- Frames the position lamp's lens at the tip of a drone's arm and covers the edge of its opening.
- Datum: axis and top rim of the round motor cup, which is 27.4 mm across outside. The cup's wall leans 3.5° to this axis, to one side or the other depending on the arm, and at its lower edge, 9.5 below the rim, its middle lies 0.3 mm off the axis sideways.
- Lens: clear polycarbonate, 11 × 5.4 mm with 1.8 mm corners, centred 6.4 below the rim. Its outer face is curved about the cup's axis at 15.5 mm radius.
- The turning motor bell begins 0.5 above the rim. The leg's sole ends 10.9 below it.
- The lamp must stay visible from the sides.
- No load but handling; sun and dry weather, -10 to 40 °C.
- Each aircraft has four, so 80,000 a year.

This is a trim piece with a curved back, needed in large numbers, so it is injection moulded in black PC-ABS. That bonds well to the polycarbonate lens, and glue can hold it with no clips or screws.

The back follows the cup at 27.8 mm diameter, which leaves 0.2 to 0.3 mm of room in the middle. The lower corners set this size: at one of them the leaning wall of the cup reaches 13.84 mm from the axis. A closer back of 27.5 mm diameter would lie at 13.75 mm and overlap the wall by 0.09 mm; this one lies at 13.9 mm and clears it by 0.06 mm. The frame is 15 × 8 mm outside with 2.8 mm corners. That leaves almost 2 mm of land beside the lens and 1.25 mm above and below, and keeps it between the motor bell and the sole's lower edge.

The window is 0.05 mm larger than the lens on every side. The frame is 1.3 mm thick and ends at 15.2 mm radius, so the lens stands 0.3 mm proud and isn't shaded from the side. The outer walls have 0.6° of draft and the mould opens outward.

CAD program (build123d, mm):

```python
"""Lamp bezel."""

from build123d import *

CUP_D = 27.2
CUP_H = 9.5
LAMP_W = 15
LAMP_H = 8
LAMP_LENS = (11, 5.4)


def polygon(points):
    """A face through the points; a third number rounds that corner."""
    face = Face(Wire.make_polygon([(p[0], p[1], 0) for p in points]))
    for p in points:
        if len(p) > 2 and p[2]:
            face = face.fillet_2d(p[2], [face.vertices().sort_by_distance((p[0], p[1], 0))[0]])
    return face if face.normal_at().Z > 0 else -face


def oblong(u0, u1, v0, v1, r=0):
    return polygon([(u0, v0, r), (u1, v0, r), (u1, v1, r), (u0, v1, r)])


def pulled(face, start, end, draft, way):
    face = face.translate(way * start)
    run = way * (end - start)
    face = face if face.normal_at().dot(run) > 0 else -face
    return Solid.extrude_taper(face, run, draft) if draft else Solid.extrude(face, run)


def across(face, x0, x1, draft=0):
    """An outline in y and z, true at x0 and drawn to x1; it narrows by the draft."""
    return pulled(Plane.YZ * face, x0, x1, draft, Vector(1, 0, 0))


def turned(profile):
    """A profile of radii and heights, turned about z."""
    return Solid.revolve(Plane.XZ * polygon(profile), 360, Axis.Z)


def tube(outer, inner, z0, z1):
    return turned([(inner / 2, z0), (outer / 2, z0), (outer / 2, z1), (inner / 2, z1)])


def cut(*shapes):
    add(list(shapes), mode=Mode.SUBTRACT)


def keep(shape):
    add(shape, mode=Mode.INTERSECT)


LAMP_Z = LAMP_H / 2 - CUP_H - 0.9


def lamp_window(gap=0):
    return across(oblong(-LAMP_LENS[0] / 2 - gap, LAMP_LENS[0] / 2 + gap, LAMP_Z - LAMP_LENS[1] / 2 - gap, LAMP_Z + LAMP_LENS[1] / 2 + gap, 1.8), 10, 18)


with BuildPart() as bezel:
    add(across(oblong(-LAMP_W / 2, LAMP_W / 2, LAMP_Z - LAMP_H / 2, LAMP_Z + LAMP_H / 2, 2.8), 10, 17, 0.6))
    keep(tube(CUP_D + 3.2, CUP_D + 0.6, -15, 0))  # the back clears the cup's leaning wall at the lower corners
    cut(lamp_window(0.05))

result = bezel.part
```
